- Holds a breaker's control cable and a 22-pole socket, and keeps the cable away from a moving spring.
- Datum: x from the inner face of a partition, y to the rear from its front edge, z up from its lower fixing hole.
- Partition: two M4 threads at y 8, z 0 and 32.
- Socket: centre x 38, y 6; it snaps into an opening 49.6 x 11.8 mm, long side along x, in a level 2 mm panel whose top is at z -24.
- Cable: 16 mm thick, running down at x 66, y 10.5. Its P-clip needs an M4 thread at x 50, z 86, in an upright face at y 20.
- Spring: 42 mm thick, about x 43; it comes forward to y 34 at the socket's height.
- Front cover at y -16.
- It takes pulls on the cable; no edge may cut a wire.
- 1,200 a year.

The three fixings lie in three planes, so one bent sheet joins them: 2 mm DC01, the thickness the socket snaps into. It is laser cut and bent, then tumbled until the edges are harmless to wires, and zinc plated.

The upright web lies at y 20 to 22, between cable and spring, and leaves the spring 12 mm at its closest. A flange 52 mm high turns forward along the partition and takes the two screws. At the bottom a shelf 28 mm deep turns forward for the socket. It is 66 mm wide and centred on the opening, which leaves about 8 mm at each end.

Above the flange the web narrows to a pad 31 mm wide that reaches the P-clip. A clinch nut gives the thin sheet its M4 thread, so the clip is closed from the front with one tool. The inside corner where the pad begins has a 10 mm radius.

The model, in CadQuery:

```python
"""Loom bracket. It stands between the control loom and the left closing spring, and carries the loom's clamp and the signal socket.

Places are counted from the breaker's origin: the brief's datum lies at x -180, y -12, z 354, and the axes point the same way.
"""

import cadquery as cq

SHEET_T = 2
OUTER_X = 180
PARTITION_Y0 = -12
CLINCH = {4: (5.4, 7.9, 2), 5: (6.4, 8.7, 2), 6: (8.7, 11, 4)}
CLAMP_W = 10
CLAMP_REACH = 16
LOOM_WEB_Y, LOOM_WEB_X, LOOM_FLANGE_Z, LOOM_SHELF_Z, LOOM_SHELF_Y = 8, -109, (344, 396), 328, -18  # the loom bracket
LOOM_SCREWS, LOOM_CLAMP_X, LOOM_CLAMP_Z = [(-4, 354), (-4, 386)], -114, 440
SIGNAL_SOCKET_AT = (-142, -6)
SIGNAL_POLES = 22
MINI_FIT_PITCH = 4.2
MINI_FIT_WALL = 1


def mini_fit_size(poles, more=0):
    """Of a two-row Mini-Fit Jr. plug, with so much more all round."""
    return [count * MINI_FIT_PITCH + 1.2 + 2 * more for count in (poles / 2, 2)]


t, back, (low, high) = SHEET_T, LOOM_WEB_Y + SHEET_T, LOOM_FLANGE_Z
screw, root, knee = (LOOM_CLAMP_X - CLAMP_REACH, LOOM_CLAMP_Z), 2 * SIGNAL_SOCKET_AT[0] - LOOM_WEB_X, LOOM_SHELF_Z + 3 * t
top, pad = LOOM_CLAMP_Z + CLAMP_W, screw[0] - CLAMP_W

web = (
    cq.Workplane("XZ", origin=(0, back, 0))
    .polyline([(root, knee), (LOOM_WEB_X, knee), (LOOM_WEB_X, top), (pad, top), (pad, high), (root, high)])
    .close()
    .extrude(t)
    .edges("|Y").edges(">Z").fillet(4)
    .edges(cq.selectors.NearestToPointSelector((pad, back - t / 2, high))).fillet(10)
)

flange = (
    cq.Workplane("XY", origin=(0, 0, low))
    .moveTo(root, back)
    .lineTo(-OUTER_X + 2 * t, back)
    .tangentArcPoint((-2 * t, -2 * t))
    .lineTo(-OUTER_X, PARTITION_Y0)
    .lineTo(-OUTER_X + t, PARTITION_Y0)
    .lineTo(-OUTER_X + t, back - 2 * t)
    .tangentArcPoint((t, t))
    .lineTo(root, back - t)
    .close()
    .extrude(high - low)
)

shelf = (
    cq.Workplane("YZ", origin=(root, 0, 0))
    .moveTo(LOOM_SHELF_Y, LOOM_SHELF_Z)
    .lineTo(back - 2 * t, LOOM_SHELF_Z)
    .tangentArcPoint((2 * t, 2 * t))
    .lineTo(back, knee)
    .lineTo(back - t, knee)
    .lineTo(back - t, LOOM_SHELF_Z + 2 * t)
    .tangentArcPoint((-t, -t))
    .lineTo(LOOM_SHELF_Y, LOOM_SHELF_Z + t)
    .close()
    .extrude(LOOM_WEB_X - root)
    .edges("|Z").edges("<Y").fillet(3)
)

socket = (
    cq.Workplane("XY", origin=(*SIGNAL_SOCKET_AT, LOOM_SHELF_Z))
    .rect(*mini_fit_size(SIGNAL_POLES, MINI_FIT_WALL + 0.1))
    .extrude(t)
)
screws = cq.Workplane("YZ", origin=(-OUTER_X, 0, 0)).pushPoints(LOOM_SCREWS).circle(4.5 / 2).extrude(t)
clinch = cq.Workplane("XZ", origin=(0, back, 0)).pushPoints([screw]).circle(CLINCH[4][0] / 2).extrude(t)

result = web.union(flange).union(shelf).cut(socket).cut(screws).cut(clinch)
```
